Cover the front and edges of a steriliser's door, 1,500 a year. Steel bars behind it carry the steam load; the cover only takes a hand's push, about 45 N. Sizes are from the hinge axis and, in height, from the hinge's middle.

- The door swings 100° to the left. The cabinet's front is 41 mm behind the axis. A fixed panel stands to the right, at 335 mm by its back and 335.4 mm level with the axis.
- Height available: −195 to +240 mm.
- Bars: up to 18 mm in front and, within 32 mm up and down, to 15.5 mm left of the axis.
- Steel liner sheet: front face 18 mm behind, with 4.5 mm holes at (−3, −178), (−3, 221), (159, 221), (321, 221), (300, −105) and (184, −178).
- Hinge lugs: within 53 mm up and down, running back to the cabinet.
- Handle: fills the lower right corner from 201.5 mm rightward and below −132.5 mm, with a 23.5 mm corner radius. Its 14 mm shaft rises at 319 mm, 7 mm in front, and is fitted before the cover.
- Keeper, a pin on two lugs that holds the shut door: at 319 mm, 17 mm behind, 9.5 mm to each side and within 27.5 mm up and down, running back to the cabinet.

A deep shell with bosses, ribs and a pocket is a job for moulding. I take ABS with 3 mm walls and 0.6° of draft.

**Fixing.** Six bosses reach back to the liner and take screws from behind, so none show. Ribs of 1.8 mm tie them to the wall above or below; thicker ones would mark the face. Plain bosses would mark it too: at the foot they have 3 mm of wall round the hole, as thick as the face. So a groove 1 mm deep and 2 mm wide goes into the face round each foot, and the hole goes as deep. The largest circle that fits into the section there is then 3.1 mm across instead of 3.7 mm; under a rib it is 3.3 mm. The ribs reach down to the groove's floor, because a gap under them couldn't be moulded.

**Swing.** The rear rim lies 34 mm behind the axis. Its left corner then sweeps √(16.5² + 34²) = 37.8 mm, about 3 mm short of the cabinet. The right wall would sweep 335.7 mm and hit the fixed panel, so it ends 21 mm behind the axis and sweeps about 334.5 mm. At the keeper it is cut back further, to 1 mm behind. The left wall is open over 108 mm or more at the hinge, because it swings round the lugs. The bars' ends stand in this opening too, and would touch a front edge 18 mm in front. So it runs to 19 mm, level with the inside of the face, and leaves them 1 mm.

**Handle.** The pocket leaves 2.9 mm beside the grip and 1.1 mm above. Its walls stop at the liner, which closes the back. A 16 mm slot in its roof is open to the rear, so the cover slips over the fitted shaft.

The model, in FreeCAD:

```python
"""Door cover. x from the cabinet's left side, y toward its back, z from the bench; the hinge axis is at x = 20, y = -40, its middle at z = 215."""

import math

import FreeCAD as App
import Part
from FreeCAD import Vector

Y = Vector(0, 1, 0)
WIDTH = 490
TOP = 455
CZ = 215
DOOR_X, DOOR_Z, FRONT, DOOR_REAR = (3.5, 354), (23.5, 449.5), -62, -6
SHELL, DRAFT, CORNER_R, EDGE_R = 3, 0.6, 5, 3
POCKET_X, POCKET_Z, POCKET_R = 219, 83.2, 26
LATCH = (339, -47)
BAR_Y = (-58, -22)
COVER_BOSSES = {(17, 37): 26, (17, 436): 447, (179, 436): 447, (341, 436): 447, (320, 110): 86, (204, 37): 26}


def block(xs, ys, zs):
    size = [abs(b - a) for a, b in (xs, ys, zs)]
    return Part.makeBox(*size, Vector(min(xs), min(ys), min(zs)))


def prism(points, way):
    return Part.Face(Part.makePolygon(points + points[:1])).extrude(way)


def posts(d, way, length, points, draft=DRAFT):
    """Drafted bosses, d across at the tip."""
    root = d / 2 + length * math.tan(math.radians(draft))
    return [Part.makeCone(root, d / 2, length, p, way) for p in points]


def rib(start, end, root, tip, thick):
    """A drafted upright rib between two places (x, z), that stands from y = root toward the back."""
    x, z = start
    foot = thick / 2
    crest = foot - (tip - root) * math.tan(math.radians(DRAFT))
    profile = [Vector(x - foot, root, z), Vector(x + foot, root, z),
               Vector(x + crest, tip, z), Vector(x - crest, tip, z)]
    return prism(profile, Vector(0, 0, end[1] - z))


def door_outline(inset, y):
    (left, right), (low, high) = DOOR_X, DOOR_Z
    left, right, low, high, x, z = left + inset, right - inset, low + inset, high - inset, POCKET_X - inset, POCKET_Z + inset
    points = [Vector(px, y, pz) for px, pz in
              ((left, low), (x, low), (x, z), (right, z), (right, high), (left, high))]
    corners = []
    for i, p in enumerate(points):
        r = POCKET_R + inset if i == 2 else CORNER_R - inset
        u = (points[i - 1] - p).normalize()
        v = (points[(i + 1) % 6] - p).normalize()
        corners.append((p + u * r, p + (u + v) * (r * (1 - math.sqrt(0.5))), p + v * r))
    edges = []
    for i, (start, middle, end) in enumerate(corners):
        edges.append(Part.Arc(start, middle, end).toShape())
        edges.append(Part.LineSegment(end, corners[(i + 1) % 6][0]).toShape())
    return Part.Wire(edges)


def moulded(inset, depth, edge):
    """A drafted body from its rear outline toward the front, with a rounded front edge."""
    front = DOOR_REAR - depth
    slope = depth * math.tan(math.radians(DRAFT))
    body = Part.makeLoft([door_outline(inset, DOOR_REAR), door_outline(inset + slope, front)], True, True)
    return body.makeFillet(edge, [e for e in body.Edges if abs(e.CenterOfMass.y - front) < 0.01])


def door_body():
    return moulded(0, DOOR_REAR - FRONT, EDGE_R)


part = door_body().cut(moulded(SHELL, DOOR_REAR - FRONT - SHELL, 1))
liner, inner = BAR_Y[1], FRONT + SHELL

# Grooves round the bosses' feet, against sink marks; bosses, ribs and holes all reach their floor
groove = inner - 1
for recess in posts(12.8, -Y, inner - groove, [Vector(x, inner, z) for x, z in COVER_BOSSES]):
    part = part.cut(recess)

# Bosses, and openings for liner, hinge, keeper and shaft
added = posts(8, Y, liner - groove, [Vector(x, groove, z) for x, z in COVER_BOSSES])
for (x, z), wall in COVER_BOSSES.items():
    added.append(rib((x, z), (x, wall), groove, liner - 8, 1.8))
part = part.multiFuse(added).removeSplitter()

for hole in posts(2.8, -Y, liner - groove, [Vector(x, liner, z) for x, z in COVER_BOSSES]):
    part = part.cut(hole)
part = part.cut(block((POCKET_X - 5, WIDTH), (liner, 0), (DOOR_Z[0] + SHELL + 0.3, POCKET_Z + 8)))
part = part.cut(block((DOOR_X[1] - 6, WIDTH), (liner + 3, 0), (0, TOP)))
for xs, y, half in (((0, 12), inner, 54), ((DOOR_X[1] - 8, WIDTH), -39, 31)):
    profile = [Vector(xs[0], y, CZ - half), Vector(xs[0], 0, CZ - half - 2),
               Vector(xs[0], 0, CZ + half + 2), Vector(xs[0], y, CZ + half)]
    part = part.cut(prism(profile, Vector(xs[1] - xs[0], 0, 0)))

latch = Vector(LATCH[0], LATCH[1], POCKET_Z - 2)
arc = Part.Arc(latch + Vector(-8, 0, 0), latch + Vector(0, -8, 0), latch + Vector(8, 0, 0)).toShape()
sides = Part.makePolygon([latch + Vector(8, 0, 0), latch + Vector(8.5, 25, 0),
                          latch + Vector(-8.5, 25, 0), latch + Vector(-8, 0, 0)])
part = part.cut(Part.Face(Part.Wire([arc] + sides.Edges)).extrude(Vector(0, 0, 8)))

result = part.removeSplitter()
Part.show(result)
```
